Closes the cable trough in the top of a robot's first arm, so that fitters can reach the harness.
- Datum: shoulder axis at x 0, elbow axis at x 525, the arm's flat top at z 0.
- The top's rim is rounded at R78.3 about the shoulder, and about 72 mm from the centreline at mid-length. The trough runs from x -62 to 412.
- M4 threads: (-71.5, 0), (0, ±71.6), (119, ±67.3), (227, ±65.6), (335, ±66.0), (435, ±68.1).
- A fixed stop bar stands up to 93 mm from the elbow axis. A moving stop passes 7 mm above the arm's top near the elbow; lid and screw heads must stay below it.
- Hands lean on it during service. IP20, indoors, visible.
- 400 a year.

A flat sheet is enough: the rim supports it all round and the screws are at most 119 mm apart along each side. I laser-cut it from 1.5 mm DC01. With a 4 mm screw head the stack is 5.5 mm high, which passes under the moving stop with 1.5 mm to spare.

The outline follows the arm's waisted rim, 0.5 mm inside it, so a casting slightly off size doesn't leave the lid overhanging. Toward the elbow it ends at x 445, 10 mm past the last screws. There an arc of 95 mm radius is cut away, 2 mm clear of the stop bar. The four corners that this leaves are rounded at R3.

The eleven holes are 4.5 mm for M4, which takes up the tolerance between laser and drilled casting.

CAD program (FreeCAD, mm):

```python
"""Arm lid."""

import math
import FreeCAD as App
import Part
from FreeCAD import Vector

ARM1 = 525
CLEAR = {3: 3.4, 4: 4.5, 5: 5.5, 6: 6.6, 8: 9}
DRAFT = 1.2
SHEET = 1.5
ARM_R, ARM_WAIST, ARM_LOW, ARM_TOP = 80, 74, 400, 480
LID_X, LID_INSET, LID_CLEAR = (0, 119, 227, 335, 435), 8.5, 95


def tan(degrees):
    return math.tan(math.radians(degrees))


WAIST_R = ((ARM1 / 2) ** 2 + ARM_WAIST ** 2 - ARM_R ** 2) / (2 * (ARM_R - ARM_WAIST))  # the sides' arcs touch both ends


def arm_half_width(x):
    return ARM_WAIST + WAIST_R - math.sqrt(WAIST_R ** 2 - (x - ARM1 / 2) ** 2)


def arm_outline(less):
    """The arm's waisted outline, so much inside that of its underside."""
    r = ARM_R - less
    touch = Vector(ARM1 / 2, ARM_WAIST + WAIST_R, 0).normalize() * r
    x, y = touch.x, touch.y
    arcs = [
        Part.Arc(Vector(x, y, 0), Vector(-r, 0, 0), Vector(x, -y, 0)),
        Part.Arc(Vector(x, -y, 0), Vector(ARM1 / 2, less - ARM_WAIST, 0), Vector(ARM1 - x, -y, 0)),
        Part.Arc(Vector(ARM1 - x, -y, 0), Vector(ARM1 + r, 0, 0), Vector(ARM1 - x, y, 0)),
        Part.Arc(Vector(ARM1 - x, y, 0), Vector(ARM1 / 2, ARM_WAIST - less, 0), Vector(x, y, 0)),
    ]
    return Part.Face(Part.Wire([arc.toShape() for arc in arcs]))


LID_SCREWS = [(LID_INSET - ARM_R, 0)] + [(x, s * (arm_half_width(x) - LID_INSET)) for x in LID_X for s in (-1, 1)]

lid = arm_outline((ARM_TOP - ARM_LOW) * tan(DRAFT) + 0.5).extrude(Vector(0, 0, SHEET))
lid = lid.cut(Part.makeCylinder(LID_CLEAR, SHEET, Vector(ARM1, 0, 0)))
lid = lid.cut(Part.makeBox(ARM1, 4 * ARM_R, SHEET, Vector(LID_X[-1] + 10, -2 * ARM_R, 0)))

# the upright edges at the cut end
corners = [e for e in lid.Edges
           if abs(e.CenterOfMass.x - LID_X[-1] - 10) < 0.01 and abs(e.CenterOfMass.z - SHEET / 2) < 0.01]
lid = lid.makeFillet(3, corners)

lid = lid.cut([Part.makeCylinder(CLEAR[4] / 2, SHEET, Vector(x, y, 0)) for x, y in LID_SCREWS])

result = lid
Part.show(result)
```
